This housing joins a planetary gearbox to a standard servo motor and encloses the shaft clamp. Stations in mm from the ring gear's face toward the motor.

- Ring gear: 120 outside, recess 101 x 6, planet teeth just beyond. Eight M5 x 100 screws on 110, 8° either side of the diagonals, pass through it with their heads bearing at 25.5. Two 5 x 12 spring pins at 0° and 180° enter by half.
- Carrier bush: 36 seat, 4.5 long; its 42 flange bears at 1.5. The planet carrier, 88 across, turns inside the spigot and ends at 0.25, but for its journal in the bush.
- Input bearing 35 x 62 x 14, from station 10, must float axially by 0.4.
- A clamp, 60 across and 18 wide, spins about station 38. Its screw, with a 13 mm head, is reached from above, 18.5 beside the axis.
- Motor face at 68: pilot 110 x 5, four M8 screws on 145, on the diagonals. The pilot's end carries an O-ring of 2 mm cord on 96, in a groove 1.35 deep.
- Torque 14.34 N m from the motor; IP65; 2,000 a year.

Gearbox spigot, bearing seat and motor pilot must share one axis, so I turn the adapter from both ends of 6061-T6 square bar. No die is needed at 2,000 a year.

The front is 121 round, to follow the ring. From 25 to 42 a cone widens it to a 122 square with corners on 160. The corners give the M8 threads their metal: 16 deep, with the drill points ending near 47, behind the cone. The M5 heads sit in deep 9 mm counterbores from the motor side, hidden under its flange.

The bearing bore is 62, with a circlip groove placed for the 0.4 float. Behind it a 92 pocket clears the clamp's ring by 16, and its screw's head, which swings out to 34 from the axis, by 12. The 16 mm access hole passes about 2 from the nearest counterbore, and an inner groove holds its plug. The spigot is 5 long, 1 short of the planets, and carries an O-ring groove. The pilot recess is 5.2 deep, so that the flange faces meet first. Its floor squeezes the pilot's O-ring to 1.55, inside the ring of counterbores.

The part in FreeCAD (millimetres):

```python
"""Adapter. z = 0 is the ring gear's face; z runs toward the motor, y upward.

ADAPTER_AT, MOTOR_AT, INPUT_BEARING_AT and ACCESS_AT count from the gearbox's mounting face, 116 ahead of the ring gear's.
"""

import math
import FreeCAD as App
import Part
from FreeCAD import Vector

ADAPTER_AT = 116
MOTOR_AT = 184
LEAD = 0.5  # lead-in chamfer
NOOK = -0.4  # radius in a turned corner
ROOT = -0.8  # radius at a loaded shoulder
SLIP = 0.02  # off a spigot
PITCH = {3: 0.5, 4: 0.7, 5: 0.8, 6: 1, 8: 1.25, 10: 1.5}
TAP_DRILL = {3: 2.5, 4: 3.3, 5: 4.2, 6: 5, 8: 6.8, 10: 8.5}
CLEAR = {3: 3.4, 4: 4.5, 5: 5.5, 8: 9}
DRILL_ANGLE = 140
CORD_GROOVE_W = 2
CORD_GROOVE_DEPTH = 1.15
CORD_LAND = 1.5  # from a joint face to the groove
PILOT_GAP = 0.2
B6007 = (35, 62, 14)
CLIP_62 = dict(groove=65, slot=2.15, t=2, lug=7.3, back=5.5, hole=2.5, gap=8.1)  # DIN 472
FLANGE_CORNER_D = 160
PILOT_D, PILOT_H = 110, 5
DIAGONALS = [45, 135, 225, 315]
SPIGOT_D, SPIGOT_L, RECESS_D = 101, 5, 91
BOLT_PCD = 110
BOLT_ANGLES = [a + side * 8 for a in DIAGONALS for side in (-1, 1)]  # in pairs, clear of the access hole
DOWEL_D = 5
DOWEL_DEPTH = 6.5
DOWEL_ANGLES = [0, 180]
BUSH_D = 36
ADAPTER_FLOOR = 1.5
INPUT_BEARING_AT = 126
HUB_FLOAT = 0.4  # the bearing floats in the adapter, so that the motor's front bearing alone locates the clamped shaft
ADAPTER_L = MOTOR_AT - ADAPTER_AT
ADAPTER, ADAPTER_ROUND_D, ADAPTER_CONE_AT, ADAPTER_CONE_END = 122, 121, 25, 42
ACCESS_X, ACCESS_AT, ACCESS_D = 18.5, 154, 16
BEAD_GROOVE_D = 17
BEAD_AT = 4
BEAD_W = 2
ADAPTER_WALL_AT, ADAPTER_RELIEF_D, POCKET_D, POCKET_AT = 7, 55, 92, 29
BOLT_SEAT, BOLT_SINK_D = 25.5, 9
MOTOR_PCD, MOTOR_THREAD_L = 145, 16
ADAPTER_BEARING_AT, ADAPTER_PILOT_AT = INPUT_BEARING_AT - ADAPTER_AT, ADAPTER_L - PILOT_H - PILOT_GAP
ADAPTER_OUTSIDE = [
    (SPIGOT_D - SLIP, -SPIGOT_L, LEAD), (SPIGOT_D - SLIP, 0, NOOK), (ADAPTER_ROUND_D, 0, LEAD), (ADAPTER_ROUND_D, ADAPTER_CONE_AT),
    (FLANGE_CORNER_D, ADAPTER_CONE_END), (FLANGE_CORNER_D, ADAPTER_L, 0.3)]
ADAPTER_INSIDE = [
    (RECESS_D, -SPIGOT_L, LEAD), (RECESS_D, ADAPTER_FLOOR, NOOK), (BUSH_D, ADAPTER_FLOOR, LEAD), (BUSH_D, ADAPTER_WALL_AT),
    (ADAPTER_RELIEF_D, ADAPTER_WALL_AT, NOOK), (ADAPTER_RELIEF_D, ADAPTER_BEARING_AT), (B6007[1], ADAPTER_BEARING_AT, NOOK), (B6007[1], POCKET_AT, 1),
    (POCKET_D, POCKET_AT, ROOT), (POCKET_D, ADAPTER_PILOT_AT, 0.3), (PILOT_D, ADAPTER_PILOT_AT, NOOK), (PILOT_D, ADAPTER_L, LEAD)]
ADAPTER_GROOVE = (SPIGOT_D - 2 * CORD_GROOVE_DEPTH, -CORD_LAND - CORD_GROOVE_W, CORD_GROOVE_W)
ADAPTER_CLIP_GROOVE = (CLIP_62["groove"], ADAPTER_BEARING_AT + B6007[2] + HUB_FLOAT, CLIP_62["slot"])


def tan(degrees):
    return math.tan(math.radians(degrees))


def polar(radius, angle):
    return radius * math.cos(math.radians(angle)), radius * math.sin(math.radians(angle))


def bolt_circle(diameter, angles, z=0, flip=False):
    """Places on a circle; flipped, they face the output."""
    turn = App.Rotation(Vector(1, 0, 0), 180 * flip)
    return [App.Placement(Vector(*polar(diameter / 2, a), z), turn) for a in angles]


def half_section(outside, inside=None):
    """The section of a turned piece; without an inside it is solid.

    A third number at a square corner is its chamfer or, if negative, its radius.
    """
    points = outside + (inside or [(0, outside[0][1]), (0, outside[-1][1])])[::-1]
    corners = [Vector(p[0] / 2, 0, p[1]) for p in points]
    trims = []
    for i, corner in enumerate(corners):
        edge = points[i][2] if len(points[i]) == 3 else 0
        back = (corners[i - 1] - corner).normalize() * abs(edge)
        ahead = (corners[(i + 1) % len(corners)] - corner).normalize() * abs(edge)
        middle = corner + (back + ahead) * (1 - math.sqrt(0.5))
        trims.append((corner + back, middle, corner + ahead, edge))
    edges = []
    for i, (start, middle, end, edge) in enumerate(trims):
        edges.append(Part.makeLine(trims[i - 1][2], start))
        if edge > 0:
            edges.append(Part.makeLine(start, end))
        elif edge < 0:
            edges.append(Part.Arc(start, middle, end).toShape())
    return Part.Face(Part.Wire(edges))


def ring(d0, d1, z0, z1):
    return turned([(max(d0, d1), z0), (max(d0, d1), z1)], [(min(d0, d1), z0), (min(d0, d1), z1)])


def groove_ring(groove, deeper=3):
    d, z, width = groove
    return ring(d, d + deeper, z, z + width)


def blind_hole(d, depth, drill, drill_depth):
    """A tapped hole that ends in its drill's point, down from z = 0."""
    steps = [(drill, -drill_depth), (drill, -depth), (d, -depth), (d, 0)]
    return turned(steps, [(0, -drill_depth - drill / 2 / tan(DRILL_ANGLE / 2)), (0, 0)])


def drilled_for(thread, depth):
    return depth + 3 * PITCH[thread]


def tapped_hole(thread, depth):
    return blind_hole(thread, depth, TAP_DRILL[thread], drilled_for(thread, depth))


def dowel_hole():
    return turned([(DOWEL_D, -DOWEL_DEPTH), (DOWEL_D, 0)], [(0, -DOWEL_DEPTH - DOWEL_D / 2 / tan(DRILL_ANGLE / 2)), (0, 0)])


def bolt_hole():
    sink = ADAPTER_L - BOLT_SEAT
    return turned([(CLEAR[5], -ADAPTER_L), (CLEAR[5], -sink), (BOLT_SINK_D, -sink), (BOLT_SINK_D, 0)])


def access_hole():
    """The access hole with its lead-in and bead groove, down from z = 0."""
    return turned([
        (ACCESS_D, -ADAPTER / 4), (ACCESS_D, -BEAD_AT - BEAD_W), (BEAD_GROOVE_D, -BEAD_AT - BEAD_W),
        (BEAD_GROOVE_D, -BEAD_AT), (ACCESS_D, -BEAD_AT), (ACCESS_D, -LEAD), (ACCESS_D + 2 * LEAD, 0)])


def turned(outside, inside=None):
    return half_section(outside, inside).revolve(Vector(0, 0, 0), Vector(0, 0, 1), 360)


def placed(shape, places):
    return [shape.transformed(place.toMatrix()) for place in places]


adapter = turned(ADAPTER_OUTSIDE, ADAPTER_INSIDE)
adapter = adapter.common(Part.makeBox(ADAPTER, ADAPTER, 4 * ADAPTER_L, Vector(-ADAPTER / 2, -ADAPTER / 2, -2 * ADAPTER_L)))

cuts = [groove_ring(ADAPTER_GROOVE), groove_ring(ADAPTER_CLIP_GROOVE, -4)]
cuts += placed(bolt_hole(), bolt_circle(BOLT_PCD, BOLT_ANGLES, ADAPTER_L))
cuts += placed(tapped_hole(8, MOTOR_THREAD_L), bolt_circle(MOTOR_PCD, DIAGONALS, ADAPTER_L))
cuts += placed(dowel_hole(), bolt_circle(BOLT_PCD, DOWEL_ANGLES, flip=True))
upward = App.Rotation(Vector(1, 0, 0), -90)
cuts += placed(access_hole(), [App.Placement(Vector(ACCESS_X, ADAPTER / 2, ACCESS_AT - ADAPTER_AT), upward)])
for tool in cuts:
    adapter = adapter.cut(tool)

result = adapter.removeSplitter()
Part.show(result)
```
